Two upright arms, one on each side of a link, tilt the head of a glass lifter; design the arm. It is fixed to a 40 mm steel hub, and all positions are from the hub's axis. The link's 20 mm pin is 94.5 mm above it and 9.9 mm behind. The link is 25 mm thick and runs between the arms. In front, the rear edge of a 12 mm jaw plate, 55 to 67 mm above the axis and 30 mm ahead of it, is to be joined to both arms. With a full pane tilted right back, the pin pulls each arm with 29 kN, up and rearward at 57° to the level. The machine works outdoors, and needs 400 arms a year.

Each arm is a 10 mm plate of S355, laser-cut and welded to the hub through a 40.4 mm hole. The critical section is just above the hub, 21 mm over its axis, where the arm is 61 mm wide. The pull has 15.8 kN level and 24.3 kN upward. Together they bend that section with about 0.93 kNm, or 150 MPa, and the upward part adds 40. S355 carries 190 MPa with the weld to the jaw as a reserve.

At the pin, 29 kN on 20 × 10 mm is a bearing pressure of 145 MPa. The plate runs 23 mm above the pin's centre, so 13 mm of steel closes the hole.

The front edge is straight and stands 30 mm ahead of the axis, up to 72 mm high. The jaw plate therefore meets it squarely, with 5 mm above for the seam. The pin's hole is finished through both arms after welding, so that they line up.

The part in build123d (millimetres):

```python
"""Horn."""

from math import cos, radians, sin, tan
from build123d import *

WELD_GAP = 0.4
HORN_R = 95
HORN_LEAN = -6
SMALL_PIN_D = 20
NOSE_HUB_D = 40
JAW_Z = 55
JAW_T = 12


def turn(angle, r=1):
    return r * cos(radians(angle)), r * sin(radians(angle))


Z = Vector(0, 0, 1)


def spot(frame, x=0, y=0, z=0):
    return (frame * Pos(x, y, z)).position


def way(frame, v):
    return spot(frame, *v) - spot(frame)


WORLD = Location()
HORN = turn(90 - HORN_LEAN, HORN_R)


def outline(*corners):
    """A face through corners (x, y) or (x, y, radius)."""
    points, ends, edges = [Vector(*c[:2]) for c in corners], [], []
    for k, (p, c) in enumerate(zip(points, corners)):
        a, b = (points[k - 1] - p).normalized(), (points[(k + 1) % len(points)] - p).normalized()
        r, half = c[2] if len(c) > 2 else 0, radians(a.get_angle(b)) / 2
        ends.append((p + a * (r / tan(half)), p + (a + b).normalized() * (r / sin(half) - r), p + b * (r / tan(half))) if r else (p,))
    for before, here in zip(ends[-1:] + ends, ends):
        if (here[0] - before[-1]).length > 1e-5:
            edges.append(Edge.make_line(before[-1], here[0]))
        if len(here) > 1:
            edges.append(Edge.make_three_point_arc(*here))
    return Face(Wire(edges))


def pad(sketch, z0, z1, on=WORLD, mode=Mode.ADD):
    """Extrudes a sketch from z0 to z1 of a place."""
    extrude(on * Pos(0, 0, z0) * sketch, z1 - z0, dir=way(on, Z), mode=mode)


def rounds(d, z0, z1, *places, on=WORLD, mode=Mode.ADD):
    discs = [on * Pos(x, y, z0) * Face(Wire.make_circle(d / 2)) for x, y in places or [(0, 0)]]
    extrude(discs, z1 - z0, dir=way(on, Z), mode=mode)


def holes(d, *places, on=WORLD, span=(-2000, 2000)):
    rounds(d, *span, *places, on=on, mode=Mode.SUBTRACT)


JAW_REAR = 30

with BuildPart() as horn:
    pad(outline((JAW_REAR, -30, 25), (JAW_REAR, JAW_Z + JAW_T + 5), (HORN[0] + 18, HORN[1] + 23, 22), (-31, HORN[1] + 23, 22), (-31, -30, 28)), 0, 10)
    holes(NOSE_HUB_D + WELD_GAP)
    holes(SMALL_PIN_D, HORN)

result = horn.part
```
